Two angular-contact bearings, 25 x 52 x 15, sit back to back on a 25 mm spindle, with their outer rings against housing shoulders that are 50 mm apart. This part keeps the inner rings apart and passes on the force of the spindle's nut, about 5 kN, to a 32 mm collar beyond the upper bearing. The housing's bore around it is 46 mm and turns while the part stands still; 60 are needed a year.

Length is the size that matters. At 50, the same as between the housing's shoulders, the nut can be tightened fully and the bearings keep the setting they were made with. A shorter sleeve would let the nut load the balls, and a longer one would leave play.

Both ends are therefore faced on the lathe, which a saw cut could not replace. The bore is 25.1, so it slides over the spindle. The outside is 32, like the collar, which leaves 7 mm to the turning housing.

Its outer edges are broken by 0.5 and the inner rings' bores are chamfered by 1, so each end touches its ring from 27 to 31 mm across. That is 182 mm² of contact, and 5 kN presses with 27 MPa. S235 tube is enough.

The part in build123d (millimetres):

```python
"""Swivel sleeve. Between the inner rings, and as long as the housing's waist, so that the nut is drawn tight"""

from build123d import *

ANGULAR = (25, 52, 15)
SWIVEL_COLLAR_D = 32
SWIVEL_UPPER_Z = -272
SWIVEL_LOWER_Z = -337


def half_section(*steps, edge=0.5):
    """A turned section through (diameter, z), out along the bottom and up the outside, with its square edges broken; a third number rounds a shoulder."""
    points = [Vector(d / 2, z) for d, z, *_ in steps]
    with BuildSketch(Plane.XZ) as sketch:
        Polygon(*points, align=None)
        for a, b, c, (_, _, *r) in zip(points[-1:] + points, points, points[1:] + points[:1], steps):
            into, out = b - a, c - b
            if r:
                fillet(sketch.vertices().sort_by_distance(b)[0], r[0])
            elif edge and b.X > 4 and into.cross(out).Z > 0 and abs(into.dot(out)) < 1e-6 and min(into.length, out.length) > 2 * edge:
                chamfer(sketch.vertices().sort_by_distance(b)[0], edge)
    return sketch.sketch


def ring_section(bore, d, z0, z1, edge=0):
    return half_section((bore, z0), (d, z0), (d, z1), (bore, z1), edge=edge)


with BuildPart() as part:
    revolve(ring_section(ANGULAR[0] + 0.1, SWIVEL_COLLAR_D, SWIVEL_LOWER_Z + ANGULAR[2], SWIVEL_UPPER_Z, 0.5), Axis.Z)

result = part.part
```
